The rear differential of a small research car needs a body that is driven by a belt and holds the gears. Distances y run along the axle from the car's middle.

- The belt has round teeth of 3 mm pitch and is 9 mm wide. It comes from a 16-tooth pulley with flanges; the reduction is 2.5 to 1. Peak torque is 0.68 N m.
- Two sun gears lie on the axis, 12.7 mm over the teeth, with 9.96 mm journals leading out.
- Four planets, 7.3 mm over the teeth, lie on a 9 mm radius, 20.5° to each side of one diameter. Their 3.15 mm end stubs reach y ±7.6.
- All teeth lie within y ±5.5.
- A ball bearing, 15 x 21 x 4 mm, carries the body at y 9 to 13, with a 0.2 mm shim behind it.
- The other end is closed by a separate cover after the gears are in.
- Grease must stay inside.

2.5 times 16 gives 40 belt teeth. I cut them into the case itself, which saves a separate pulley and its fastening. They are 37.4 mm over the tips and 9.6 mm wide. The small pulley's flanges guide the belt, so the case has none.

The body is turned from aluminium 6061-T6. The gear room is then milled from the open end: 15 mm for the suns and four pockets of 8.2 mm for the planets. Between a pocket and the belt grooves 4.3 mm of wall is left. Peak belt pull is only 0.68 / 0.0191 = 36 N.

The planets' stubs run in 3.2 mm holes, 2.2 mm deep. These stop 0.7 mm short of the outer face and so keep the grease in.

A hub with a 10 mm bore guides the sun's journal and carries the bearing outside. At the open end, a 28 mm recess 1 mm deep centres the cover, and two M2 threads hold it.

The part in build123d (millimetres):

```python
"""Differential case. The axle runs along z here: z is the brief's y, and the open end faces -z."""

import math
from build123d import *

PITCH = {2: 0.4, 3: 0.5, 4: 0.7}
BULKHEAD_Y = 9
DIFF_BEARING = (15, 21, 4)
TIGHT = 0.006
BELT_PITCH = 3
BELT_W = 9
BIG_TEETH, SMALL_TEETH, BELT_LAND, GROOVE_D, GROOVE_DEPTH = 40, 16, 0.38, 2.1, 1.3
BIG_R, SMALL_R = [n * BELT_PITCH / (2 * math.pi) for n in (BIG_TEETH, SMALL_TEETH)]
PLANET_R = 9
PLANET_GAP = 6.3
PAIR_ANGLE = math.degrees(math.asin(PLANET_GAP / 2 / PLANET_R))
PLANET_ANGLES = [base + way * PAIR_ANGLE for base in (0, 180) for way in (1, -1)]
DIFF_ROOM, DIFF_WALL, JOURNAL_D, COVER_D, COVER_SCREW_R = 5.6, 8.5, 10, 28, 11
DIFF_SHIM = 0.2  # chosen at assembly to take up the end play
CASE_D, SUN_ROOM, PLANET_ROOM = 31, 15, 8.2
PLANET_PIN = 3.2
PLANET_SEAT = 2.2
Z = Vector(0, 0, 1)
UP = (Align.CENTER, Align.CENTER, Align.MIN)
SIDES = (1, -1)


def rod(at, along, d, length, mode=Mode.ADD):
    """A cylinder from a point along a direction."""
    with Locations(Plane(origin=at, z_dir=along)):
        Cylinder(d / 2, length, align=UP, mode=mode)


def drill(at, along, d, depth):
    rod(at, along, d, depth, Mode.SUBTRACT)


def tap(at, along, depth, d=3):
    """A blind thread, with the tap drill two pitches deeper."""
    drill(at, along, d, depth)
    drill(at, along, d - PITCH[d], depth + 2 * PITCH[d])


def outline(points, mode=Mode.ADD):
    """A polygon in the open sketch; a third number rounds that corner."""
    flat = [p[:2] for p in points]
    if sum(a[0] * b[1] - a[1] * b[0] for a, b in zip(flat, flat[1:] + flat[:1])) < 0:
        flat.reverse()
    face = Face(Wire.make_polygon(flat))
    for x, y, *radius in points:
        if radius and radius[0]:
            face = face.fillet_2d(radius[0], [face.vertices().sort_by_distance((x, y, 0))[0]])
    add(face, mode=mode)


def circles(points, d, mode=Mode.SUBTRACT):
    with Locations(*points):
        Circle(d / 2, mode=mode)


def turned(profile, mode=Mode.ADD):
    """Revolves an outline of (radius, z) about Z."""
    with BuildSketch(Plane.XZ) as section:
        outline(profile)
    revolve(section.sketch, Axis.Z, mode=mode)


def polar(radius, angle):
    return radius * math.cos(math.radians(angle)), radius * math.sin(math.radians(angle))


def diff_hub():
    """The end of the differential that runs in a bearing, as (radius, z)."""
    r, end = (DIFF_BEARING[0] + TIGHT) / 2, BULKHEAD_Y + DIFF_BEARING[2] + 0.3
    return [(r + 0.8, DIFF_WALL), (r + 0.8, BULKHEAD_Y - DIFF_SHIM), (r, BULKHEAD_Y - DIFF_SHIM), (r, end - 0.3), (r - 0.3, end), (JOURNAL_D / 2, end)]


tips, face, lip = BIG_R - BELT_LAND, BELT_W / 2 + 0.3, -DIFF_ROOM - 1
with BuildPart() as case:
    turned([(JOURNAL_D / 2, -DIFF_ROOM), (COVER_D / 2, -DIFF_ROOM), (COVER_D / 2, lip), (CASE_D / 2, lip), (CASE_D / 2, -face), (tips, -face), (tips, face), (CASE_D / 2, face), (CASE_D / 2, DIFF_WALL), *diff_hub()])
    with BuildSketch(Plane.XY.offset(-DIFF_ROOM)):
        Circle(SUN_ROOM / 2)
        circles([polar(PLANET_R, a) for a in PLANET_ANGLES], PLANET_ROOM, Mode.ADD)
    extrude(amount=2 * DIFF_ROOM, mode=Mode.SUBTRACT)
    with BuildSketch(Plane.XY.offset(-face)):
        with PolarLocations(tips - GROOVE_DEPTH + GROOVE_D / 2 + 1, BIG_TEETH):
            SlotCenterToCenter(2, GROOVE_D)
    extrude(amount=2 * face, mode=Mode.SUBTRACT)
    for a in PLANET_ANGLES:
        drill((*polar(PLANET_R, a), DIFF_ROOM), Z, PLANET_PIN, PLANET_SEAT)
    for s in SIDES:
        tap((0, s * COVER_SCREW_R, -DIFF_ROOM), Z, 6, 2)

result = case.part
```
